Gravity on this piece turns the needle of a clinometer. All positions are from the pivot axis, with the piece hanging down.

- Moment at a right angle: at least 2.5 N mm. Centre of mass at least 16 mm out, because pivot friction counts less the further out it is.
- Arbor: knurled seat 3.52 mm across and 4 mm long, against a shoulder of 4.6 mm.
- Axial room 6 mm: 1 mm behind that shoulder to 5 mm in front of it. The arbor may creep 0.3 mm forward.
- Housing bore 62 mm, centred 7.5 mm below the pivot.
- Two pillars, 3.5 mm across, stand 9 mm to the left and right of the pivot.
- It swings 47 degrees each way, then meets flat ribs. Their faces lie on lines from the pivot, 77 degrees either side of plumb, and start 22 mm out.
- Damp salt air, no free oil. Yearly need 3,000.

Much moment in a flat space asks for dense metal, far out. Brass plate of 4 mm is heavier than steel and doesn't rust. It fills the arbor's seat and leaves 1 mm behind and 0.7 mm in front at worst.

The outline is a hub, an arm 7 mm wide and a sector from 17 to 30 mm radius. The sector spans 30 degrees to each side, so its straight edges meet the ribs after 47 degrees. At that point the corners are 1.8 mm from the housing, and the arm passes the pillar by 0.9 mm. A wider arm would add mass near the pivot, where it does little, and use up that gap.

The piece weighs 15.3 g, centred 18.6 mm out: 0.0153 × 9.81 × 18.6 = 2.8 N mm.

A laser cuts the outline without tooling, with corners rounded to 1.5 mm. The 3.5 mm hole is drilled and reamed, since a press fit of 0.02 mm is too fine for a cut edge.

The model, in CadQuery:

```python
"""Weight. Hub, arm and a sector bob. Z is the pivot axis, with heights from the wall behind the clinometer:
the arbor's shoulder is at 16.5"""

import math

import cadquery as cq

WEIGHT_Z = 16.5
WEIGHT_TOP = 20.5
WEIGHT_HOLE = 3.5
BOB_R, BOB_IN, BOB_HALF, ARM_W, BOB_CORNER = 30, 17, 30, 7, 1.5


def level(z):
    return cq.Workplane("XY", origin=(0, 0, z))


def polar(radius, angle):
    a = math.radians(angle)
    return (radius * math.cos(a), radius * math.sin(a))


def sector(plane, inner, outer, start, end):
    middle = (start + end) / 2
    return (
        plane.moveTo(*polar(inner, start))
        .lineTo(*polar(outer, start))
        .threePointArc(polar(outer, middle), polar(outer, end))
        .lineTo(*polar(inner, end))
        .threePointArc(polar(inner, middle), polar(inner, start))
        .close()
    )


bob = sector(
    level(WEIGHT_Z), BOB_IN, BOB_R, -90 - BOB_HALF, -90 + BOB_HALF
).extrude(WEIGHT_TOP - WEIGHT_Z)

weight = (
    level(WEIGHT_Z)
    .moveTo(-ARM_W / 2, 0)
    .threePointArc((0, ARM_W / 2), (ARM_W / 2, 0))
    .lineTo(ARM_W / 2, -(BOB_IN + BOB_R) / 2)
    .lineTo(-ARM_W / 2, -(BOB_IN + BOB_R) / 2)
    .close()
    .extrude(WEIGHT_TOP - WEIGHT_Z)
    .union(bob)
    .edges("|Z")
    .filter(lambda e: e.Center().y < -ARM_W)
    .fillet(BOB_CORNER)
    .faces(">Z")
    .workplane(origin=(0, 0, WEIGHT_TOP))
    .hole(WEIGHT_HOLE)
)

result = weight
```
